We need a pin that acts as the last mechanical stop of a robot joint. It stands in an aluminium arm casting, in a blind 30 H7 bore 45 mm deep with a 0.8 mm lead-in. Take the casting's face as datum. A polyurethane sleeve, 25 mm long with a 30.2 mm bore and up to 75 mm across, sits round the pin on that face and must not slide off.

In a crash a cast lug hits the sleeve from the side. The estimate is 67 kN, centred 17 mm above the face. A wall of the neighbouring link passes 31 mm above the face. After a hard hit the pin is replaced, and the bore can be reached only from its mouth. Expect coolant splash. Two per robot, 800 a year.

The blow bends the pin at the mouth of its bore. With the lead-in the lever is 17.8 mm, so 67 kN gives 1190 N m, or about 450 MPa in a 30 mm section. That rules out mild steel. Quenched and tempered 42CrMo4, with a yield point of some 750 MPa in this size, holds it.

I turn it from bar and grind the shank 0.04 mm over 30 for the press fit, along the full 45 mm of the bore. A 1 mm chamfer starts it straight. A head 36 mm across and 3 mm thick keeps the sleeve on and ends 28 mm above the face, 3 mm short of the passing wall.

An 8.5 mm hole runs right through, because a blind bore would trap air under the pin. Its upper end is tapped M10, 20 mm deep, so a puller can draw a struck pin from the open side. The surface is blackened.

CAD program (CadQuery, mm):

```python
"""Stop pin."""

import cadquery as cq

PIN_D = 30
PIN_SEAT = 45
PIN_GRIP = 0.04
PIN_HEAD = (36, 3)
SLEEVE_L = 25
EDGE = 0.5  # edge break of turned pieces

PIN_TOP = SLEEVE_L + PIN_HEAD[1]

# a puller draws a struck pin by its thread, drawn at the major diameter
THREAD_D, THREAD_DEPTH, PITCH = 10, 20, 1.5
DRILL = round(THREAD_D - PITCH + 0.01, 1)

r = (PIN_D + PIN_GRIP) / 2
head_r = PIN_HEAD[0] / 2

pin = (
    cq.Workplane("XZ")
    .polyline([
        (0, -PIN_SEAT),
        (r - 1, -PIN_SEAT),
        (r, -PIN_SEAT + 1),
        (r, SLEEVE_L),
        (head_r - EDGE, SLEEVE_L),
        (head_r, SLEEVE_L + EDGE),
        (head_r, PIN_TOP - EDGE),
        (head_r - EDGE, PIN_TOP),
        (0, PIN_TOP),
    ])
    .close()
    .revolve(360, (0, 0, 0), (0, 1, 0))
    .faces(">Z")
    .workplane(origin=(0, 0, PIN_TOP))
    .cboreHole(DRILL, THREAD_D, THREAD_DEPTH)
)

result = pin
```
